- Needed: 20,000 a year, to close the lead exit in a small motor's cap, protect the leads from its edge and pass a tug on them into the cap.
- Datum: motor axis, x outwards through the exit; heights from the stator's face, which closes the opening below.
- Opening in the cap: 10 mm wide at the bottom, 7.3 mm high, sides sloping 3° inwards. The wall runs from x = 15.9 to 17.5.
- A board's tongue, 7.2 mm wide and 0.8 mm thick, enters to x = 18.3 with its underside at 4 mm. Cord round it fills heights 2.8 to 6.3 mm near x = 16.7. The board's shoulders, at x = 14.9 and up to 6.1 mm either side, push outwards when the leads are pulled.
- Leads: four, 1 mm across, at height 5.3 mm, spanning 5.3 mm in all. They are threaded through before soldering.
- It may reach x = 20.5.

The grommet is a hood over the board's tongue, moulded in PA6 so that the leads rub on plastic and not on a cast edge. Its outline follows the sloping opening with 0.1 mm of play.

Walls of 0.8 mm leave a hollow for the tongue and its cord, and a shelf supports the tongue's end from below. The outer end is 1.1 mm thick, with a window for the leads, 5.6 × 1.3 mm at its narrowest. It flares outwards by 15°, which makes threading easier. The flare alone would leave sharp rims, 75° inside and 105° outside, for the leads to chafe on, so both are rounded to 0.3 mm.

Two square flanges, 12 mm over both and 0.8 mm thick, lie behind the cap's wall and overlap it by more than 1 mm a side. The board's shoulders push on them when a lead is pulled, so the load goes straight through the plastic into the wall. Over all the hood reaches x = 19.5, which is 2 mm outside the cap.

CAD program (FreeCAD, mm):

```python
"""Grommet. A hood over the board's tongue, with a flared window for the leads. z runs outward from the faces of its flanges, which lie at x = 15.8 from the motor's axis; y is the height from the stator's face (the stack)."""

import math
import FreeCAD as App
import Part
from FreeCAD import Vector

LEAD_IN = 0.3
INNER_DRAFT = 3
STOCK = 0.4  # left on the castings for turning
NOTCH_W, NOTCH_DEEP = 10, 7.3  # for the grommet
MOULD_DRAFT = 0.5
LINER_R = 0.3
POST_H = 4
BOARD_T = 0.8
BOARD_TOP = POST_H + BOARD_T
TONGUE_W = 7.2
LEAD_D = 1
LEAD_H = BOARD_TOP + LEAD_D / 2
PAIR_AT, PAIR_PITCH = 1.6, 1.1  # on the board the two leads of a phase lie side by side
PAIR_W = PAIR_PITCH + LEAD_D
GROMMET_LEN = 3.7
GROMMET_WALL = 0.8
GROMMET_END = 1.1
GROMMET_PLAY = 0.1
FLANGE_W, FLANGE_AT, FLANGE_H = 12, 3.7, 2.2  # two square flanges lie between the board's shoulders and the cap's wall
WINDOW_FLARE = 15  # lead-in for the leads, in degrees
WINDOW_R = 0.3  # on both rims of the window, so that the leads don't chafe


def slope(angle):
    return math.tan(math.radians(angle))


def rounded_wire(centres, radius, z):
    """A closed outline at height z, with its corners rounded about the centres (counterclockwise)."""
    up = Vector(0, 0, 1)
    points = [Vector(x, y, z) for x, y in centres]
    edges = []
    for i, centre in enumerate(points):
        following = points[(i + 1) % len(points)]
        before = (centre - points[i - 1]).normalize()
        after = (following - centre).normalize()
        outward = (before - after).normalize()
        start = centre + before.cross(up) * radius
        end = centre + after.cross(up) * radius
        edges.append(Part.Arc(start, centre + outward * radius, end).toShape())
        edges.append(Part.LineSegment(end, following + after.cross(up) * radius).toShape())
    return Part.Wire(edges)


def drafted(centres, radius, z, length, taper):
    """A rounded prism from height z that narrows by the taper along its length."""
    end_radius = radius - abs(length) * slope(taper)
    wires = [rounded_wire(centres, radius, z), rounded_wire(centres, end_radius, z + length)]
    return Part.makeLoft(wires, True, True)


def grommet_outline(inset, radius):
    """The corner centres of the grommet's hood as it fills the notch, seen from outside; y = 0 lies on the stack."""
    low, high = inset + radius, NOTCH_DEEP - GROMMET_PLAY - inset - radius
    side = NOTCH_W / 2 - GROMMET_PLAY - inset - radius / math.cos(math.radians(INNER_DRAFT))
    wide, narrow = (side - (y + STOCK) * slope(INNER_DRAFT) for y in (low, high))
    return [(-wide, low), (wide, low), (narrow, high), (-narrow, high)]


def grommet_room():
    """The hollow for the board's tongue and the ties, with a shelf under the tongue's end."""
    deep = GROMMET_LEN - GROMMET_END
    room = drafted(grommet_outline(GROMMET_WALL, LINER_R), LINER_R, 0, deep, 2 * MOULD_DRAFT)
    draft = GROMMET_WALL * slope(2 * MOULD_DRAFT)
    x = -NOTCH_W / 2
    profile = Part.makePolygon([
        Vector(x, POST_H - GROMMET_WALL, deep),
        Vector(x, POST_H, deep),
        Vector(x, POST_H - draft, deep - GROMMET_WALL),
        Vector(x, POST_H - GROMMET_WALL + draft, deep - GROMMET_WALL),
        Vector(x, POST_H - GROMMET_WALL, deep),
    ])
    shelf = Part.Face(profile).extrude(Vector(NOTCH_W, 0, 0))
    return room.cut(shelf)


grommet = drafted(grommet_outline(0, GROMMET_WALL), GROMMET_WALL, 0, GROMMET_LEN, 2 * MOULD_DRAFT)
grommet = grommet.cut(grommet_room())

window_r = (LEAD_D + GROMMET_PLAY) / 2
window_x = (2 * PAIR_AT + PAIR_W + GROMMET_PLAY) / 2 - window_r
window = drafted([(-window_x, LEAD_H), (window_x, LEAD_H)], window_r,
                 GROMMET_LEN - GROMMET_END, GROMMET_END, -WINDOW_FLARE)
grommet = grommet.cut(window).removeSplitter()

# the window is the only hole in the two faces of the outer end
end_faces = [face for face in grommet.Faces if face.BoundBox.ZMin > GROMMET_LEN - GROMMET_END - 0.01]
rims = [wire for face in end_faces for wire in face.Wires if not wire.isSame(face.OuterWire)]
grommet = grommet.makeFillet(WINDOW_R, [edge for rim in rims for edge in rim.Edges])

inner = TONGUE_W / 2 + LEAD_IN
x1, x2 = inner + LINER_R, FLANGE_W / 2 - LINER_R
y1, y2 = FLANGE_AT + LINER_R, FLANGE_AT + FLANGE_H - LINER_R
flange = drafted([(x1, y1), (x2, y1), (x2, y2), (x1, y2)], LINER_R, 0, -GROMMET_WALL, 2 * MOULD_DRAFT)
other_flange = flange.mirror(Vector(0, 0, 0), Vector(1, 0, 0))

result = grommet.multiFuse([flange, other_flange]).removeSplitter()
Part.show(result)
```
